A passenger boarding from behind steps onto the top of a thin sheet-metal power cover. Design the tread that takes the foot: 150 kg, or 1,470 N, anywhere on it, with wet shoes. Three a year.

Four pillars under the cover carry it, each tapped M6 from above. Datum: the centre line at the front pair. The pillars stand at ±150 mm, the front pair at 0 and the rear pair 131 mm aft.

A charge inlet of 40 mm diameter rises through the cover at 240 mm left, 111 mm aft, and must stay free. Power leads run out under the tread, up to 81 mm behind the rear pillars; no shoe may press on them.

The cover is too thin to stand on, so the tread must span the pillars by itself. Birch plywood, 18 mm thick, does that with little mass, and is laser-cut and drilled without any tooling. Non-slip paint covers it.

It is 400 mm wide, which leaves 20 mm to the charge inlet. It is 256 mm long: 30 mm ahead of the front pillars and 95 behind the rear ones, so it shields the leads where they run under it.

Take a step midway between the rear pillars: 1,470 N × 300 / 4 is 110 N m. If a strip 160 mm wide shares it, the stress is 13 MPa, against roughly 40 for the plywood along its face grain. Across the grain it has only about 33, so the face grain must run from side to side. A step on the rear edge lifts the front, with about 1.1 kN shared by two M6 screws. The middle of that edge and the places behind the two rear pillars are the harshest, and are to be tested. At the middle the wood lies on one side of the foot only: a strip of 80 mm takes 26 MPa. With 12 mm of thickness it would take 57, which is more than the plywood has. Behind a pillar the tread stands out 95 mm and bends across the grain: 1,470 N × 95 is 140 N m, and a strip of 130 mm, less the hole, takes 21 MPa against 33, where 12 mm would take 47. So the tread is 18 mm thick, and its screws are M6 x 30. The model below shows no screws.

The four holes are 6.6 mm, and the corners have a 15 mm radius.

The model, in build123d:

```python
"""Cover tread, from its underside up. x points left and y aft; the brief's datum, the front pair of pillars, lies at y = 254."""

from collections import namedtuple
from build123d import *

TREAD = 18  # for a step on the rear edge
TREAD_W, TREAD_Y = 400, (224, 480)
PILLARS = [(s * 150, y) for s in (1, -1) for y in (254, 385)]
Bore = namedtuple("Bore", "at along d depth tap pitch", defaults=(0, 0))  # tap: the length of a thread of diameter d, coarse unless it has a pitch
PITCH = {3: 0.5, 4: 0.7, 5: 0.8, 6: 1, 8: 1.25, 10: 1.5}
Z = Vector(0, 0, 1)


def drill(holes):
    """Cuts holes in the piece that is being built; a tapped one goes on at its core size."""
    tools = []
    for h in holes:
        axis = Plane(origin=h.at, z_dir=h.along)
        tool = Solid.make_cylinder(h.d / 2, h.tap or h.depth, axis)
        tools.append(tool + Solid.make_cylinder(round(h.d - (h.pitch or PITCH[h.d]), 1) / 2, h.depth, axis) if 0 < h.tap < h.depth else tool)
    if tools:
        add(tools, mode=Mode.SUBTRACT)


TREAD_HOLES = [Bore((x, y, 0), Z, 6.6, TREAD + 3) for x, y in PILLARS]

with BuildPart() as tread:
    with BuildSketch():
        with Locations((0, sum(TREAD_Y) / 2)):
            RectangleRounded(TREAD_W, TREAD_Y[1] - TREAD_Y[0], 15)
    extrude(amount=TREAD)
    drill(TREAD_HOLES)

result = tread.part
```
